Design the moving half of a drone's arm hinge. Datum: centre of the joint face; x outward along the arm, y toward the hinge pin, z along the pin.

- Arm: carbon tube, 50 mm outside, starting at x = 8, with a 5.1 mm locating hole at x = 19, on +z or -z depending on the arm.
- Fixed half: flat face 58 x 60 mm at x = 0; ears 40.7 mm apart, at z = 20 and -20.7, hold an 8 mm pin at y = 40.5. A bush slides in the -z ear, and the pin's nut presses it in to z = -20. Two bushes in the moving half, 12 x 12 mm with 2 mm flanges, run on the pin.
- Latch: a 10 mm thick hook grips a cross pin at (14, -37.6), whose journals are 12 and 6 mm.
- A safety plate is screwed on the -y side with M4 at x = 48 and 59.
- The joint stops at 0° and 114°.
- Leads and a hose pass through the middle.
- Load: 259 N m of bending at the face, with 4.5 kN on the hook.

Yearly need: 1,600.

Tube seat, knuckle and latch ears all run along the arm, so a slice of 6061-T6 extrusion gives most of the section. Milling from each side then shapes the ears.

The tube sits 69 mm deep in a 50.05 mm bore. A 1.5 mm slit, drawn for a 63 mm saw, lets three M4 screws close the bore. It starts about 20 mm from the joint face, well clear of the pin's bore, so the metal at the hinge stays whole. A 40 mm saw couldn't cut it: at full depth its axis would be 5.5 mm from the screw lug, and the flange on its 10 mm arbor needs about 9 mm. The 63 mm saw's axis stays 17 mm from the lug, and the flange on its 16 mm arbor needs about 13 mm. Ribs at top and bottom are tapped M5 for the locating screw; having both lets one sleeve serve every arm.

The knuckle is 36 mm high: 40 mm between the +z ear and the sliding bush, less two 2 mm flanges. Two latch ears, each 6.7 mm thick, stand 10.6 mm apart round the hook. A nose beside the knuckle meets the fixed half at 114°, and the flat end face makes the open stop. A 40 mm way through the end passes the leads, and its edge is bevelled.

CAD program (CadQuery, mm):

```python
"""Hinge sleeve."""

import math
import cadquery as cq

FOLD = 114
CLEAR = {2.5: 2.9, 3: 3.4, 4: 4.5, 5: 5.5, 6: 6.6, 8: 9}
ROOT_W = 58
ROOT_H = 60
PIN_Y = 40.5
EAR_R = 11
EAR_GAP = 40
EAR_FLAT = 30.5
BUSH_D = 12
BUSH_FLANGE_T = 2
MOUTH = 1.5
KNUCKLE_H = EAR_GAP - 2 * BUSH_FLANGE_T
NOSE_ARM, NOSE_R = 13, 4
LATCH_Y = -37
CATCH_X = 14
CATCH_BOSS_R = 10
CATCH_THROW = 0.6
CATCH_JOURNALS = (12, 6)
LATCH_EARS = 24
LATCH_GAP = 10.6
KEEPER_SCREWS_X = (48, 59)
SLEEVE_L, SLEEVE_D, SLEEVE_COLLAR, SLEEVE_COLLAR_D, SLEEVE_STOP, SLEEVE_WAY = 77, 58, 12, 56, 8, 40
SLEEVE_LUG_X, SLEEVE_LUG_Y, SLEEVE_LUG_H, SLEEVE_RIB = 28, 38, 16, 14
SLEEVE_SCREWS_X, SLEEVE_SCREWS_Y, KEY_X = (37, 48, 59), 33.5, 19
SLIT, SLIT_SAW_D, SLIT_FROM = 1.5, 63, (47, 55)  # the saw's centre starts here, so that its flange clears the lug
TUBE_D = 50
TUBE_SEAT = 50.05


def sin(a):
    return math.sin(math.radians(a))


def cos(a):
    return math.cos(math.radians(a))


def hull(*circles):
    """The taut outline round circles (x, y, r), given anticlockwise."""
    ways = [
        math.atan2(by - ay, bx - ax) - math.acos((ar - br) / math.hypot(bx - ax, by - ay))
        for (ax, ay, ar), (bx, by, br) in zip(circles, circles[1:] + circles[:1])
    ]
    wire = cq.Workplane("XY")
    for i, (x, y, r) in enumerate(circles):
        begin, end = ways[i - 1], ways[i]
        middle = begin + (end - begin) % (2 * math.pi) / 2
        first, mid, last = [(x + r * math.cos(a), y + r * math.sin(a)) for a in (begin, middle, end)]
        wire = wire.lineTo(*first) if i else wire.moveTo(*first)
        if r:
            wire = wire.threePointArc(mid, last)
    return wire.close()


CATCH_Y = LATCH_Y - CATCH_THROW  # of the catch pin's journals, with its eccentric at mid-travel
half, collar = SLEEVE_D / 2, SLEEVE_L - SLEEVE_COLLAR


def sleeve_section():
    """The sleeve's outside, seen along its axis."""
    reach = PIN_Y + NOSE_ARM + NOSE_R + 0.5
    latch = CATCH_BOSS_R - CATCH_Y + 0.5
    knuckle, rib, ear = KNUCKLE_H / 2, SLEEVE_RIB / 2, LATCH_EARS / 2

    def across(offset):
        return math.sqrt(half**2 - offset**2)

    return (
        cq.Workplane("YZ", origin=(-2 * EAR_R, 0, 0))
        .moveTo(reach, 0)
        .lineTo(reach, knuckle)
        .lineTo(across(knuckle), knuckle)
        .threePointArc((half * cos(60), half * sin(60)), (rib, across(rib)))
        .lineTo(rib, ROOT_H / 2)
        .lineTo(-rib, ROOT_H / 2)
        .lineTo(-rib, across(rib))
        .threePointArc((half * cos(130), half * sin(130)), (-across(ear), ear))
        .lineTo(-latch, ear)
        .lineTo(-latch, LATCH_GAP / 2)
        .lineTo(-half, LATCH_GAP / 2)
        .lineTo(-half, 0)
        .mirrorX()
        .extrude(2 * EAR_R + collar)
    )


def sleeve_plan(height, lug=False):
    """The sleeve's outline from above, reaching height to each side."""
    nose = 180 + math.degrees(math.asin((PIN_Y - ROOT_W / 2 - NOSE_R) / NOSE_ARM)) - FOLD  # meets the root when folded
    ear = hull(
        (0, PIN_Y, EAR_R),
        (EAR_R, half - 1, 0),
        (SLEEVE_LUG_X, half, 0),
        (NOSE_ARM * cos(nose), PIN_Y + NOSE_ARM * sin(nose), NOSE_R),
    ).extrude(height, both=True)
    boss = hull(
        (CATCH_X, CATCH_Y, CATCH_BOSS_R), (2 * CATCH_X + 10, -half, 0), (0, -half, 0)
    ).extrude(height, both=True)
    side = cq.Workplane("XY", origin=(0, half, 0)).box(
        collar if lug else EAR_R, SLEEVE_LUG_Y - half, 2 * height, centered=(False, False, True)
    )
    flat = cq.Workplane("XY", origin=(-2 * EAR_R, EAR_FLAT - EAR_R, 0)).box(
        2 * EAR_R, EAR_R, 2 * height, centered=(False, False, True)
    )

    def inner_corner(edge):
        at = edge.Center()
        return min(abs(abs(at.y) - half), abs(at.y - SLEEVE_LUG_Y)) < 0.01 and EAR_R + 0.01 < at.x < collar - 1

    return (
        cq.Workplane("XY")
        .box(SLEEVE_L, SLEEVE_D, 2 * height, centered=(False, True, True))
        .union(ear)
        .union(boss)
        .union(side)
        .cut(flat)
        .edges("|Z")
        .filter(inner_corner)
        .fillet(5.5)
    )


reach = sleeve_plan(ROOT_H).union(sleeve_plan(SLEEVE_LUG_H / 2, lug=True))
part = sleeve_section().intersect(reach)
part = part.union(
    cq.Workplane("YZ", origin=(collar, 0, 0)).circle(SLEEVE_COLLAR_D / 2).extrude(SLEEVE_COLLAR)
)

# the way, the tube's seat and their countersinks
bore = (
    cq.Workplane("XY")
    .polyline([
        (0, 0),
        (0, SLEEVE_WAY / 2 + MOUTH),
        (MOUTH, SLEEVE_WAY / 2),
        (SLEEVE_STOP, SLEEVE_WAY / 2),
        (SLEEVE_STOP, TUBE_SEAT / 2),
        (SLEEVE_L - 0.5, TUBE_SEAT / 2),
        (SLEEVE_L, TUBE_SEAT / 2 + 0.5),
        (SLEEVE_L, 0),
    ])
    .close()
    .revolve(360, (0, 0, 0), (1, 0, 0))
)
part = part.cut(bore)

slit = (
    cq.Workplane("XY")
    .center(SLIT_FROM[0] + SLEEVE_L / 2, SLIT_FROM[1])
    .slot2D(SLEEVE_L + SLIT_SAW_D, SLIT_SAW_D)
    .extrude(SLIT / 2, both=True)
)
part = part.cut(slit)

# pin
part = part.cut(
    cq.Workplane("XY").center(0, PIN_Y).circle(BUSH_D / 2).extrude(KNUCKLE_H / 2, both=True)
)

# catch
for z, d in zip((LATCH_EARS / 2, -LATCH_GAP / 2), CATCH_JOURNALS):
    part = part.cut(
        cq.Workplane("XY", origin=(CATCH_X, CATCH_Y, z)).circle(d / 2).extrude(-(LATCH_EARS - LATCH_GAP) / 2)
    )

# keeper
part = part.cut(
    cq.Workplane("XZ", origin=(0, -half, 0))
    .pushPoints([(x, 0) for x in KEEPER_SCREWS_X])
    .circle(4 / 2)
    .extrude(-((SLEEVE_D - TUBE_D) / 2 + 0.5))
)

# clear above the slit, tapped below
screws = [(x, SLEEVE_SCREWS_Y) for x in SLEEVE_SCREWS_X]
part = part.cut(cq.Workplane("XY").pushPoints(screws).circle(CLEAR[4] / 2).extrude(SLEEVE_LUG_H / 2))
part = part.cut(cq.Workplane("XY").pushPoints(screws).circle(4 / 2).extrude(-SLEEVE_LUG_H / 2))

# keys
for s in (-1, 1):
    part = part.cut(cq.Workplane("XY", origin=(KEY_X, 0, s * ROOT_H / 2)).circle(5 / 2).extrude(-s * 6))

result = part
```
